- Covers the 20 mm round opening between the three jaws of a gripper, keeps dirt out of the mechanism and keeps the driving hook from dropping out during assembly.
- Datum: gripper axis and the jaws' finger faces, z = 0, with z into the body.
- Jaws at 30°, 150° and 270°: when closed, their faces begin 10.7 mm from the axis. Behind that, each jaw passes over the plate at z 2.3.
- Hook: comes down to z 2.33.
- Body: seat at z 2.0, with three M2 threads at radius 12.5, at 90°, 210° and 330°. The seat is the floor of a recess 1 mm deep, a 32.8 mm disc with a flat toward each jaw, 10.55 mm from the axis, and corners rounded to 4.15 mm.
- Workpieces may lie against the finger faces, so nothing may reach z = 0.
- Load: only hand force while the piston is pushed onto the hook.
- Dry, dusty air; 1,500 a year.

With only hand force to carry, a flat piece of sheet does the job. I use 1.5 mm stainless 304, laser-cut, countersunk in a jig and tumbled; it needs no coating.

On its seat at z 2.0 the plate's outer face lies at z 0.5, half a millimetre behind the finger faces. Its inner face clears the passing jaws by 0.3 mm.

The outline is a 32.5 mm disc with three flats 10.4 mm from the axis. The flats leave 0.3 mm to the closed jaws and still cover the 10 mm radius of the opening. The three lobes between them reach out to the screws, and their corners are rounded to 4 mm. That leaves 0.15 mm to the wall of the recess all round.

The M2 countersinks are 4.48 mm wide and about 1 mm deep, so the heads lie flush and some 0.5 mm of sheet stays under them.

The model, in build123d:

```python
"""Front plate. Its outer face lies on z = 0"""

import math
from build123d import *

JAW_ANGLES = (270, 30, 150)
FLAT_ANGLES = (330, 90, 210)
M2 = (2, 0.4, 1.6)
HEAD_RATIO = 2.24  # ISO 10642 countersunk heads
PLATE_D, PLATE_FLAT, PLATE_T, PLATE_CORNER = 32.5, 10.4, 1.5, 4
PLATE_SCREW_R = 12.5
PLATE_CLEAR = 2.4
PLATE_HEAD = HEAD_RATIO * M2[0]
OUT = (Align.MIN, Align.CENTER)
FAR = 50


def polar(r, angle, side=0):
    """The point r out along a direction, and side to the left of it."""
    c, s = math.cos(math.radians(angle)), math.sin(math.radians(angle))
    return r * c - side * s, r * s + side * c


def around(r, angles, z=0):
    """Places on a circle, each with its x pointing outward."""
    return [Location((*polar(r, a), z), (0, 0, a)) for a in angles]


def three_sided(d, flat, angles):
    """A disc with three flats."""
    with BuildSketch(mode=Mode.PRIVATE) as outline:
        Circle(d / 2)
        with Locations(*around(flat, angles)):
            Rectangle(FAR, 2 * FAR, align=OUT, mode=Mode.SUBTRACT)
    return outline.sketch


def plate_outline(room=0):
    with BuildSketch(mode=Mode.PRIVATE) as outline:
        add(three_sided(PLATE_D + 2 * room, PLATE_FLAT + room, JAW_ANGLES))
        fillet(outline.vertices(), PLATE_CORNER + room)
    return outline.sketch


with BuildPart() as plate:
    extrude(plate_outline(), amount=PLATE_T)
    with Locations(*[place * Rot(180, 0, 0) for place in around(PLATE_SCREW_R, FLAT_ANGLES)]):
        CounterSinkHole(PLATE_CLEAR / 2, PLATE_HEAD / 2, counter_sink_angle=90)

result = plate.part
```
